Three equal contacts form the commutator of a small motor, three million a year. Heights count rearward from the rear face of the flange on the insulating sleeve that carries them. Its seat has a radius of 2.25 mm and ends at 5.7 mm; ribs 0.25 mm wide stand between the contacts. A retaining ring with a 5.32 mm bore goes over them from 0.4 to 1.7 mm.

Carbon brushes run on a 5.2 mm track, from 2.4 to 4.8 mm, with up to 4.5 A. A ring varistor, 8 mm bore and 12 mm outside, is soldered on at 0.4 mm. Each contact also takes two 0.2 mm winding wires, 5.65 mm from the axis and 1.1 mm in front of the flange's rear face; there the sleeve offers a pad at 5.15 mm radius. From 0 to 0.4 mm, lugs on the flange leave each contact a gap 1.4 mm wide. The track is trued after winding.

Track, varistor joint and wire joint can all be one piece of copper, which saves two joints in the current's path. It is stamped from 0.4 mm strip and formed.

The track covers 111° and leaves 0.4 mm gaps, wide enough to clear the ribs. Its outside is formed at 2.65 mm radius. Truing takes 0.05 mm off, to 2.60, and leaves 0.35 mm of copper. The cut starts 0.1 mm behind the ring, so the tool doesn't touch it.

At the flange the strip narrows to 1.2 mm and turns outward. Its rear face lies at 0.4 mm, flat under the varistor from 4.0 mm radius outward, for the solder. It then turns forward over the pad and ends in a hook.

The hook stands open by 1.4 mm to catch the wire during winding. Afterwards it is folded over both wires, which lie side by side at a 0.22 mm pitch, and squeezed against the pad by an electrode, whose current heats the hook until the wires' enamel burns off and copper meets copper.

The part in build123d (millimetres):

```python
"""Segment. A third of the track, with a riser for the varistor and a hook that is closed over the wire.

The solid's z = 0 is the rear face of the sleeve's flange. Names in _Z count from the motor's front face, 23.2 in front of it.
"""

from math import degrees
from build123d import *

CAN_D = 24.2
TEETH = 3
SLOT_ANGLE = 180 / TEETH
WIRE_D, WIRE_PITCH = 0.2, 0.22
TRACK_D, TRACK_END_Z, SEGMENT_T, SEGMENT_GAP = 5.2, 28.8, 0.4, 0.4
SKIM, SKIM_RUN_OUT = 0.05, 0.1  # taken off the track, as far as this from the ring
TAIL_W, TAIL_BEND_R, HOOK_Z, HOOK_LEG = 1.2, 0.35, 22.1, 0.7
FLANGE_R = 4.8
FLANGE_Z = 22.4
FLANGE_T = 0.8
HOOK_OPEN_H = 1.4  # how far the hook stands out to catch the wire during winding
RING_L = 1.3
VARISTOR_BORE = 8.0
SEGMENT_R = TRACK_D / 2 + SKIM
SLEEVE_R = SEGMENT_R - SEGMENT_T
RISER_Z = FLANGE_Z + FLANGE_T
RING_Z = RISER_Z + SEGMENT_T
TRACK_Z = RING_Z + RING_L + SKIM_RUN_OUT
TAIL_R = FLANGE_R + TAIL_BEND_R
HOOK_R = TAIL_R + SEGMENT_T + WIRE_D / 2
SEGMENT_ARC = 2 * SLOT_ANGLE - degrees(SEGMENT_GAP / (TRACK_D / 2))
HANGING = (Align.CENTER, Align.CENTER, Align.MAX)


def corners(sketch, *points):
    """The sketch's vertices nearest to these points."""
    return [sketch.vertices().sort_by_distance((*point, 0))[0] for point in points]


def tail_section(closed):
    """Side view of a segment's riser and hook, from the track's end; x is the radius, y = 0 the riser's front face."""
    hook_y, end_y = HOOK_Z - RISER_Z, TRACK_END_Z - RISER_Z
    tip_y = hook_y if closed else hook_y - WIRE_D / 2 - SEGMENT_T
    with BuildSketch() as section:
        Polygon((SLEEVE_R, end_y), (SLEEVE_R, 0), (TAIL_R, 0), (TAIL_R, tip_y), (TAIL_R + SEGMENT_T, tip_y),
                (TAIL_R + SEGMENT_T, SEGMENT_T), (SEGMENT_R, SEGMENT_T), (SEGMENT_R, end_y), align=None)
        fillet(corners(section, (TAIL_R, 0), (SEGMENT_R, SEGMENT_T)), TAIL_BEND_R)
        fillet(corners(section, (SLEEVE_R, 0), (TAIL_R + SEGMENT_T, SEGMENT_T)), TAIL_BEND_R + SEGMENT_T)
        # the skimmed track
        with Locations((TRACK_D / 2, TRACK_Z - RISER_Z)):
            Rectangle(SKIM, TRACK_END_Z - TRACK_Z, align=(Align.MIN, Align.MIN), mode=Mode.SUBTRACT)
        if closed:
            eye_r, fold_r, eye_l = WIRE_D / 2, WIRE_D / 2 + SEGMENT_T, WIRE_PITCH + WIRE_D / 2
            with Locations((HOOK_R, hook_y)):
                Circle(fold_r)
                SlotCenterPoint((0, WIRE_PITCH), (0, 0), WIRE_D, mode=Mode.SUBTRACT)
                Polygon((eye_r, 0), (fold_r, 0), (fold_r, eye_l), (fold_r - WIRE_D, HOOK_LEG), (-eye_r, HOOK_LEG),
                        (eye_r, eye_l), align=None)
        else:
            with Locations((TAIL_R + SEGMENT_T, tip_y)):
                Rectangle(HOOK_OPEN_H, SEGMENT_T, align=(Align.MIN, Align.MIN))
            fillet(corners(section, (TAIL_R + SEGMENT_T, tip_y + SEGMENT_T)), TAIL_BEND_R)
            fillet(corners(section, (TAIL_R, tip_y)), TAIL_BEND_R + SEGMENT_T)
    return Plane.XZ * section.sketch


closed = True

section = tail_section(closed)
mid_riser = Plane.YZ.offset(VARISTOR_BORE / 2)
curved, flat = split(section, mid_riser, Keep.BOTTOM), split(section, mid_riser, Keep.TOP)
track_z = SEGMENT_T + TAIL_BEND_R
with BuildPart() as segment:
    revolve(curved.rotate(Axis.Z, -SEGMENT_ARC / 2), Axis.Z, SEGMENT_ARC)
    # the neck
    with Locations((0, 0, track_z)):
        with GridLocations(0, TAIL_W + TRACK_D, 1, 2):
            Box(CAN_D, TRACK_D, TRACK_D, align=HANGING, mode=Mode.SUBTRACT)
    with Locations((SEGMENT_R + TAIL_BEND_R, 0, 0)):
        Box(FLANGE_R - SEGMENT_R - TAIL_BEND_R, TAIL_W, SEGMENT_T, align=(Align.MIN, Align.CENTER, Align.MIN))
    extrude(flat, TAIL_W / 2, both=True)

result = segment.part
```
